- The link of a 35 kg robot arm that turns on the base and carries the shoulder drive. Heights are from the base drive's hub face, the rest from its vertical axis.
- Hub below: Ø32 boss 4 high, eight M6 on Ø44, Ø4 dowel. The screws go in from above with a straight driver.
- Base rim: Ø172, 42 below the hub face.
- Shoulder axis: 75 ahead, 89 up, pointing left. Its drive bolts to a face 40 left (Ø85 pilot, eight M5 on Ø94). Its 60 mm square motor reaches 100 to the right.
- The upper arm turns on that axis from 68.8 left outward, 71 in radius at its near face.
- A Ø12 cable bundle comes up through the floor and rolls round the Ø103 gear case.
- Crash loads: 12 kN sideways from a stop lever on the base, met past ±170° of swing. It stands 88 to 114 behind the axis when the arm faces ahead, its top 20 below the hub face. Also 390 N m about the shoulder axis.
- Two people or a hoist lift the arm here.
- Indoors, IP40; 1,000 a year.

The part is a hollow column with a barrel across its top, with rooms that no solid die can release. It is gravity die cast in A356 round one sand core, with a slide for the stop lug, then heat treated to T6 and milled.

Walls are about 5 mm and the floor under the hub screws is 10. The sloping back has a hatch seat at 45° with an opening of 105 × 58 mm, through which the driver reaches all eight screws.

The skirt ends 0.8 mm above the base rim, below the 1 mm that IP40 allows. Above a ledge 15 mm over the hub face, the left side is milled flat at 68, so the arm passes with 0.8 mm.

The stop lug stands at the front and reaches out to radius 104. With 12 kN acting 10 mm from its root, about 13.4 wide and 34 high, it sees 6 × 120,000/(34 × 13.4²) = 118 MPa in bending. The lever bears low on it and adds twist, so it needs a crash test.

Two M8 eyebolt seats beside the hatch take the hoist.

CAD program (CadQuery, mm):

```python
"""Turret. x points ahead, y left and z up; z = 0 is the underside of the base, and the hub face lies at z = 246."""

import math
import cadquery as cq

SHOULDER_X, SHOULDER_Z = 75, 335
DRAFT, STOCK, WALL, CORE_R = 1.5, 2, 5, 3
LEAN = math.tan(math.radians(DRAFT))
LEAD_IN = 0.4
SEAM = 0.8  # between links that turn on each other: under the 1 mm of IP40
BASE_H = 204
DECK_Z = 183
DECK_T = 8
TURRET_R, TURRET_Z = 86, BASE_H + SEAM
BARREL_Y, BARREL_R = (-96, 68), (62, 73)
BACK_SLOPE, BACK_R, BACK_ROUND = 40, 52, 14  # sloping back
HATCH_SLOPE = 45
HATCH_R = 72
HATCH_X = (-58, 34)
HATCH_W = 76
HATCH_RIM = 9
RELIEF_Z = 261  # the side is cut away above this for the upper arm; the ledge that is left roofs the J1 cable window
RELIEF_BEVELS = [(254, 0), (251, 18)]  # under the ledge: height at the J1 axis, and fall to the back; the second clears the arm while it crushes its rear stop block
RELIEF_WALL = 10  # as cast, before the side is faced
LUG_X, LUG_W, LUG_H = 104, 12, 32
SKIRT_R, FLOOR_T = 76, 10
EYE_X, EYE_Y, EYE_Z, EYE_BOSS = -4, 54, 364, 22  # seats for two M8 eyebolts, above the folded arm's centre of mass
PITCH = {3: 0.5, 4: 0.7, 5: 0.8, 8: 1.25}
CLEAR = {6: 6.6}
DOWEL_D = 4
HUB_BOSS = 15
ZERO_PIN = 3
ZERO_AT = (47, 157.5)  # radius and angle

# size 25 strain wave gear; heights run from the back of its circular spline toward the output
GEAR_OD, GEAR_OUT = 85, 60
CASE_M = 5
CASE_D, CASE_PCD = GEAR_OD + 13 + CASE_M, GEAR_OD + 9
ROOM_R = CASE_D / 2 + 14
HUB_PILOT, HUB_PCD, HUB_M = 32, 44, 6
DRIVE_SCREWS = 8
BETWEEN_SCREWS = 180 / DRIVE_SCREWS
J2_Y = 43

LOOP_ROOM = 108
LOOP_FOOT = GEAR_OUT + HUB_BOSS - LOOP_ROOM  # end of the J2 cable room, along the drive
WINDOW_W = 13
J1_TIE, J2_TIE = 60, 57  # angles of the cable ties
J1_TRACK, J1_OUT_TRACK = 60.5, 62.5
J2_CASE_TRACK = (CASE_D + 14) / 2
J2_TRACK = (CASE_D + WINDOW_W + 1) / 2
WINDOW, POST_AT = (26, 64), 84  # mm along the track behind a tie


def polar(r, angle):
    return r * math.cos(math.radians(angle)), r * math.sin(math.radians(angle))


def panel(x0, x1, y0, y1, radius):
    return cq.Sketch().push([((x0 + x1) / 2, (y0 + y1) / 2)]).rect(x1 - x0, y1 - y0).reset().vertices().fillet(radius)


def drum(rows):
    """A round body along y through rows (y, radius), on the shoulder's axis."""
    points = [(0, rows[0][0]), *[(r, y) for y, r in rows], (0, rows[-1][0])]
    body = cq.Workplane("XY").polyline(points).close().revolve(360, (0, 0, 0), (0, 1, 0))
    return body.rotate((0, 0, 0), (0, 1, 0), 200).translate((SHOULDER_X, 0, SHOULDER_Z))


def column(rows):
    """A round body along z through rows (z, radius)."""
    points = [(0, rows[0][0]), *[(r, z) for z, r in rows], (0, rows[-1][0])]
    body = cq.Workplane("XZ").polyline(points).close().revolve(360, (0, 0, 0), (0, 1, 0))
    return body.rotate((0, 0, 0), (0, 0, 1), 180)


def beyond(plane):
    """All that lies on the outer side of a plane."""
    return cq.Workplane(plane).rect(1000, 1000).extrude(500)


def ring(count, pcd, z, start=0):
    return [(*polar(pcd / 2, start + 360 * k / count), z) for k in range(count)]


def corners(w, h, z, x=0, y=0):
    return [(x + i * w / 2, y + j * h / 2, z) for i, j in ((1, 1), (-1, 1), (-1, -1), (1, -1))]


def cutter(kind, d, depth, over=0.2):
    """The room that one of these holes takes, from its mouth down."""
    r = d / 2
    if kind == "tap":
        core, end = r - PITCH[d] / 2, depth + 2 * PITCH[d]
        below = [(r, -depth), (core, -depth), (core, -end), (0, -end - 0.364 * core)]
    elif kind == "ream":
        core, end = r - 0.1, depth + 0.6
        below = [(r, -depth), (core, -depth), (core, -end), (0, -end - 0.364 * core)]
    elif kind == "drill":
        below = [(r, -depth), (0, -depth - 0.364 * r)]
    else:
        below = [(r, -depth), (0, -depth)]
    mouth = [(r + LEAD_IN, over), (r + LEAD_IN, 0), (r, -LEAD_IN)] if kind == "seat" else [(r, over)]
    return cq.Workplane("XZ").polyline([(0, over), *mouth, *below]).close().revolve(360, (0, 0, 0), (0, 1, 0))


def sink(body, place, table, from_below=False):
    """Cuts each row of holes (mouths, kind and sizes) from the body."""
    for mouths, *sizes in table:
        room = cutter(*sizes)
        if from_below:
            room = room.rotate((0, 0, 0), (1, 0, 0), 180)
        tool = room.val()
        body = body.cut(cq.Workplane(place).pushPoints(mouths).eachpoint(lambda at: tool.moved(at), True))
    return body


def arc_slot(place, r, start, end, width, z0, z1):
    middle, inner, outer = (start + end) / 2, r - width / 2, r + width / 2

    def tip(angle, sense):
        (x, y), (dx, dy) = polar(r, angle), polar(sense * width / 2, angle + 90)
        return x + dx, y + dy

    return (
        cq.Workplane(place)
        .workplane(offset=z0)
        .moveTo(*polar(inner, start))
        .threePointArc(polar(inner, middle), polar(inner, end))
        .threePointArc(tip(end, 1), polar(outer, end))
        .threePointArc(polar(outer, middle), polar(outer, start))
        .threePointArc(tip(start, -1), polar(inner, start))
        .close()
        .extrude(z1 - z0)
    )


def behind(track, angle, distance):
    return angle + math.degrees(distance / track)


def tie_holes(r, angle, z, d):
    """A tie passes through both, and is drawn tight from the open side."""
    return [(*polar(r + k * (WINDOW_W + 0.6 - d) / 2, angle), z) for k in (-1, 1)]


def back_plane(r, slope=BACK_SLOPE):
    """A plane on the turret's sloping back, r from the J2 axis; its x runs up the slope."""
    nx, nz = polar(1, 90 + slope)
    return cq.Plane((SHOULDER_X + r * nx, 0, SHOULDER_Z + r * nz), (nz, 0, -nx), (nx, 0, nz))


WORLD = cq.Plane((0, 0, 0), (1, 0, 0), (0, 0, 1))
J1_AT = cq.Plane((0, 0, DECK_Z + 3), (1, 0, 0), (0, 0, 1))
J2_AT = cq.Plane((SHOULDER_X, J2_Y, SHOULDER_Z), (1, 0, 0), (0, 1, 0))
HATCH_AT = back_plane(HATCH_R, HATCH_SLOPE)
HATCH_SCREWS = corners(64, HATCH_W - 10, 0, x=-51)
SHOULDER_CAP_AT = cq.Plane((SHOULDER_X, BARREL_Y[0], SHOULDER_Z), (1, 0, 0), (0, -1, 0))
SHOULDER_CAP_SCREWS = ring(3, 2 * BARREL_R[0] - 11, 0, 90)
TURRET_FLOOR = DECK_Z + 3 + GEAR_OUT
TURRET_EARTH = (-38, -20)


def relief(inset=0):
    """The room beside the turret that the upper arm sweeps."""
    y = BARREL_Y[1] + STOCK + 4 - inset
    room = cq.Workplane("XY")
    for z, fall in RELIEF_BEVELS:
        bevel = cq.Workplane("YZ").polyline([(-50, 250), (-50, 50), (150, -150), (150, 250)]).close().extrude(260, both=True)
        bevel = bevel.rotate((0, 0, 0), (0, 1, 0), -fall).translate((0, y, z))
        room = room.union(bevel) if room.objects else bevel
    return room.cut(beyond(cq.Plane((0, y, RELIEF_BEVELS[0][0]), (1, 0, 0), (0, -1, -LEAN))))


def column_radius(z, inset=0):
    return TURRET_R - inset + (z - TURRET_Z) * LEAN


def sloped(body, inset=0):
    """The column with its sloping back, open ahead of the shoulder."""
    body = body.cut(beyond(back_plane(BACK_R - inset)))
    body = body.faces("%PLANE").faces(">Z").edges().fillet(BACK_ROUND - inset)
    ahead = (
        cq.Workplane("XZ")
        .polyline([(SHOULDER_X, SHOULDER_Z), (200, SHOULDER_Z), (200, 485), (SHOULDER_X - 126, 485)])
        .close()
        .extrude(120, both=True)
    )
    return body.cut(ahead)


def barrel_radius(y):
    flare = (BARREL_R[1] - BARREL_R[0]) / (BARREL_Y[1] - BARREL_Y[0])
    return BARREL_R[0] + (y - BARREL_Y[0]) * flare


def barrel(y0, y1, inset=0):
    return drum([(y, barrel_radius(y) - inset) for y in (y0, y1)])


def joins_barrel(edge):
    """Whether the barrel meets the column in this edge."""
    p = edge.positionAt(0.5)
    off = math.hypot(p.x - SHOULDER_X, p.z - SHOULDER_Z) - barrel_radius(p.y)
    return edge.geomType() not in ("LINE", "CIRCLE") and abs(off) < 0.05


def hatch_plan(inset=0):
    return panel(HATCH_X[0] + inset, HATCH_X[1] - inset, inset - HATCH_W / 2, HATCH_W / 2 - inset, 18 - inset)


def turret_outside():
    collar = cq.Workplane("XY", origin=(0, 0, 285)).placeSketch(hatch_plan(-2.8)).extrude(130, taper=DRAFT)
    collar = collar.cut(beyond(back_plane(HATCH_R + STOCK, HATCH_SLOPE)))

    body = sloped(column([(z, column_radius(z)) for z in (TURRET_Z - STOCK, TURRET_Z + 250)]))
    body = body.union(barrel(BARREL_Y[0] - 20, BARREL_Y[1] + 40))
    body = body.edges().filter(joins_barrel).fillet(8)
    body = body.cut(beyond(cq.Plane((0, BARREL_Y[0] - STOCK, 0), (1, 0, 0), (0, -1, 0))))
    body = body.cut(relief()).union(collar)
    for y in (-EYE_Y, EYE_Y):  # eyebolt seats, run into the collar
        ends = sorted((math.copysign(HATCH_W / 2 - 6, y), y + math.copysign(EYE_BOSS / 2 + 2, y)))
        seat = (
            cq.Workplane("XY", origin=(EYE_X, 0, EYE_Z - 50))
            .placeSketch(panel(-EYE_BOSS / 2 - 1, EYE_BOSS / 2 + 1, *ends, 7))
            .extrude(50 + STOCK, taper=DRAFT)
        )
        body = body.union(seat)
    # lug that meets the J1 stop
    root = panel(-LUG_W / 2 - 1, LUG_W / 2 + 1, TURRET_Z - 1.5, TURRET_Z + LUG_H + 6, 4)
    end = panel(-LUG_W / 2 + 1, LUG_W / 2 - 1, TURRET_Z - 0.8, TURRET_Z + 9, 3)
    lug = (
        cq.Workplane("YZ", origin=(TURRET_R - 3, 0, 0))
        .placeSketch(root, end.moved(cq.Location(cq.Vector(0, 0, LUG_X - TURRET_R + 3))))
        .loft()
    )
    return body.union(lug)


def loop_core(mouth):
    """What is cored out of a pedestal, and of the cable room round it."""
    foot, bore, inner, outer = LOOP_FOOT, GEAR_OD / 2 - STOCK, CASE_D / 2 + STOCK, ROOM_R - STOCK
    return (
        cq.Workplane("XY", origin=(SHOULDER_X, J2_Y, SHOULDER_Z))
        .polyline([(0, foot - DECK_T - 5), (bore, foot - DECK_T - 5), (bore, STOCK - 3), (inner, STOCK - 3),
                   (inner, foot + STOCK), (outer, foot + STOCK), (outer, mouth), (0, mouth)])
        .close()
        .revolve(360, (0, 0, 0), (0, 1, 0))
    )


def column_core(wall_y):
    """The core of the column and its hatch, clear of the arm and of the J2 cable room."""
    floor, top = TURRET_FLOOR + FLOOR_T + 1, TURRET_Z + 250
    rim = floor + 2.75  # the lower round ends here, just under the round of the sloping back
    x = column_radius(floor, WALL) - CORE_R * math.tan(math.radians((90 - DRAFT) / 2))
    dx, dz = polar(CORE_R, -45)
    body = (
        cq.Workplane("XZ")
        .moveTo(0, floor)
        .lineTo(x, floor)
        .threePointArc((x + dx, floor + CORE_R + dz), (column_radius(rim, WALL), rim))
        .lineTo(column_radius(top, WALL), top)
        .lineTo(0, top)
        .close()
        .revolve(360, (0, 0, 0), (0, 1, 0))
        .rotate((0, 0, 0), (0, 0, 1), 180)
    )
    hatch = cq.Workplane("XY", origin=(0, 0, 280)).placeSketch(hatch_plan(HATCH_RIM)).extrude(125)
    return (
        sloped(body, WALL)
        .union(hatch)
        .cut(relief(RELIEF_WALL))
        .cut(drum([(y, ROOM_R + WALL) for y in (wall_y, 100)]))
    )


def barrel_core(wall_y):
    """The core of the barrel, with room for the bosses of the cap screws."""
    cap_bosses = (
        cq.Workplane(SHOULDER_CAP_AT)
        .workplane(offset=-14)
        .pushPoints([(x, y) for x, y, _ in SHOULDER_CAP_SCREWS])
        .circle(5)
        .extrude(19)
    )
    return barrel(BARREL_Y[0] - 3 * STOCK, wall_y, WALL).edges("%CIRCLE").fillet(CORE_R).cut(cap_bosses)


WALL_Y = J2_Y + LOOP_FOOT - DECK_T
skirt = column([(TURRET_Z - STOCK - 1, SKIRT_R), (TURRET_FLOOR - 8, SKIRT_R), (TURRET_FLOOR - STOCK, SKIRT_R - 5),
                (TURRET_FLOOR - STOCK, 13), (TURRET_FLOOR + 20, 13)])

turret = (
    turret_outside()
    .cut(column_core(WALL_Y))
    .cut(barrel_core(WALL_Y))
    .cut(loop_core(BARREL_Y[1] + 8 - J2_Y))
    .cut(skirt)
)
turret = turret.intersect(
    cq.Workplane("XY", origin=(-200, BARREL_Y[0], TURRET_Z)).box(400, 200 - BARREL_Y[0], 250, centered=False)
)
turret = turret.cut(
    cq.Workplane("XY", origin=(-100, BARREL_Y[1], RELIEF_Z)).box(300, 30, 450 - RELIEF_Z, centered=False)
)
turret = turret.cut(cq.Workplane(HATCH_AT).center(-52.5, 0).rect(165, HATCH_W + 12).extrude(20))

# cable trench
turret = turret.cut(
    cq.Workplane(J2_AT).workplane(offset=LOOP_FOOT).circle(ROOM_R).circle(CASE_D / 2).extrude(-3 - LOOP_FOOT)
)

# floor that is bolted to the J1 output hub
turret = sink(turret, J1_AT, [
    ([(0, 0, GEAR_OUT - STOCK)], "flat", 140, STOCK),
    ([(0, 0, GEAR_OUT)], "seat", HUB_PILOT, FLOOR_T + 3),  # hub pilot
    ([(*polar(HUB_PCD / 2, 95 + 34 * k), GEAR_OUT) for k in range(DRIVE_SCREWS)], "drill", CLEAR[HUB_M], FLOOR_T + 3),  # hub screws
    (ring(1, HUB_PCD, GEAR_OUT, 34), "ream", DOWEL_D, 6.5),  # hub dowel
    (tie_holes(J1_OUT_TRACK, J1_TIE, GEAR_OUT, 4), "drill", 4, FLOOR_T + 2),  # cable tie
    ([(*TURRET_EARTH, GEAR_OUT)], "tap", 4, FLOOR_T + 3),  # earth screw
    ([(*polar(*ZERO_AT), GEAR_OUT)], "ream", ZERO_PIN, FLOOR_T + 2),  # zero pin
], from_below=True)

# pedestal that carries the J2 gear case
turret = sink(turret, J2_AT, [
    ([(0, 0, BARREL_Y[1] - J2_Y)], "flat", 2 * ROOM_R, BARREL_Y[1] - J2_Y + 3),  # cable room
    ([(0, 0, -3)], "seat", GEAR_OD, DECK_T - LOOP_FOOT - 2),  # drive pilot
    (ring(DRIVE_SCREWS, CASE_PCD, -3), "tap", CASE_M, 3 * CASE_M),  # gear case screws
    (ring(1, CASE_PCD, -3, 180 + BETWEEN_SCREWS), "ream", DOWEL_D, 6.5),  # gear case dowel
    (tie_holes(J2_TRACK, J2_TIE, LOOP_FOOT, 5), "drill", 5, DECK_T + 1),  # cable tie
    ([(*polar(J2_CASE_TRACK, behind(J2_CASE_TRACK, J2_TIE, POST_AT)), LOOP_FOOT)], "tap", 4, DECK_T + 2),  # cable post
])

turret = sink(turret, WORLD, [
    ([(EYE_X, y, EYE_Z + STOCK) for y in (-EYE_Y, EYE_Y)], "flat", EYE_BOSS + 8, STOCK, 5),  # eyebolt seats
    ([(EYE_X, y, EYE_Z) for y in (-EYE_Y, EYE_Y)], "tap", 8, 16),  # eyebolts
    ([(0, 0, TURRET_FLOOR + FLOOR_T + 1.5)], "flat", 55, 1.5),  # back spot face
])
turret = sink(turret, SHOULDER_CAP_AT, [(SHOULDER_CAP_SCREWS, "tap", 3, 7)])
turret = sink(turret, HATCH_AT, [(HATCH_SCREWS, "tap", 3, 7)])

# cable windows
turret = turret.cut(
    arc_slot(J1_AT, J1_OUT_TRACK, *(behind(J1_TRACK, J1_TIE, d) for d in WINDOW), WINDOW_W, GEAR_OUT, GEAR_OUT + FLOOR_T + 2)
)
turret = turret.cut(
    arc_slot(J2_AT, J2_TRACK, *(behind(J2_CASE_TRACK, J2_TIE, d) for d in WINDOW), WINDOW_W, LOOP_FOOT, LOOP_FOOT - DECK_T - 1)
)

result = turret
```
